A small gear motor turns a robot claw through one pair of spur gears. The large wheel exists: 69 teeth, module 1, 20 degrees, hard-anodised 7075 aluminium. We need its pinion, on axes 44 mm apart.

Heights are from the motor's mounting face. The shaft is 8 mm across and 20 long, with a flat 1 mm deep from 5 mm to its tip. A 22 mm boss round it is 2.5 mm high. The wheel lies from 11 to 21 mm, and a cover closes the space at 22 mm.

The motor gives 2.5 N m, and 3.8 at its current limit. Its brake can hold back up to 8 N m. It turns at 22 rpm at most, both ways, in a greased, sealed space. One to a claw, 100 a year.

Axes 44 mm apart and 69 teeth leave 2 x 44 - 69 = 19 teeth. That is above the 17 at which a 20 degree tooth starts to be undercut.

Each pinion tooth works 3.6 times as often as a wheel tooth, so the pinion is C45 steel, hobbed and induction hardened. At the brake's 8 N m, the tooth load is 8 / 0.0095 = 840 N. Over the wheel's 10 mm that bends the root with about 270 MPa.

The teeth are 11 mm wide and overlap the wheel by 0.5 mm on each side, so it needn't be set exactly. A 16 mm hub below them takes an M4 set screw that bears on the shaft's flat. The piece is 18 mm long and clears boss and cover.

The set screw is the weak point. It suits the motor's torque, but whether it holds the brake's 8 N m has to be tested.

The part in CadQuery (millimetres):

```python
"""Roll pinion. z = 0 is its toothed end, 21.5 mm above the motor's mounting face; the hub points down to the motor."""

import math
import cadquery as cq

LEAD = 0.5  # lead-in chamfer
MODULE = 1
PINION_TEETH = 19
WHEEL_W = 10
BACKLASH = 0.08
MOTOR_SHAFT = 8


def cos(angle):
    return math.cos(math.radians(angle))


def involute_teeth(teeth):
    """Module 1, 20 degrees; a tooth points along +x."""
    pitch = MODULE * teeth / 2
    base, root, tip = pitch * cos(20), pitch - 1.25 * MODULE, pitch + MODULE

    def roll(r):
        a = math.acos(min(base / r, 1))
        return math.tan(a) - a

    def half(r):
        return (math.pi * MODULE / 2 - BACKLASH) / (2 * pitch) + roll(pitch) - roll(r)

    def at(r, s, n):
        angle = 2 * math.pi * n / teeth + s * half(r)
        return (r * math.cos(angle), r * math.sin(angle))

    outline = cq.Workplane("XY").moveTo(*at(root, -1, 0))
    for k in range(teeth):
        if k:
            outline = outline.lineTo(*at(root, -1, k))
        outline = (
            outline.threePointArc(at(pitch, -1, k), at(tip, -1, k))
            .lineTo(*at(tip, 1, k))
            .threePointArc(at(pitch, 1, k), at(root, 1, k))
        )
    return outline.close()


hub = (
    cq.Workplane("XY", origin=(0, 0, -WHEEL_W - 1))
    .circle(16 / 2)
    .extrude(-(18 - WHEEL_W - 1))
    .faces("<Z")
    .chamfer(LEAD)
)
bore = cq.Workplane("XY").circle((MOTOR_SHAFT + 0.02) / 2).extrude(-18)
cross_hole = cq.Workplane("YZ").center(0, -14.5).circle(4 / 2).extrude(MOTOR_SHAFT + 2)

pinion = (
    involute_teeth(PINION_TEETH)
    .extrude(-WHEEL_W - 1)
    .union(hub)
    .cut(bore)
    .cut(cross_hole)
)

result = pinion
```
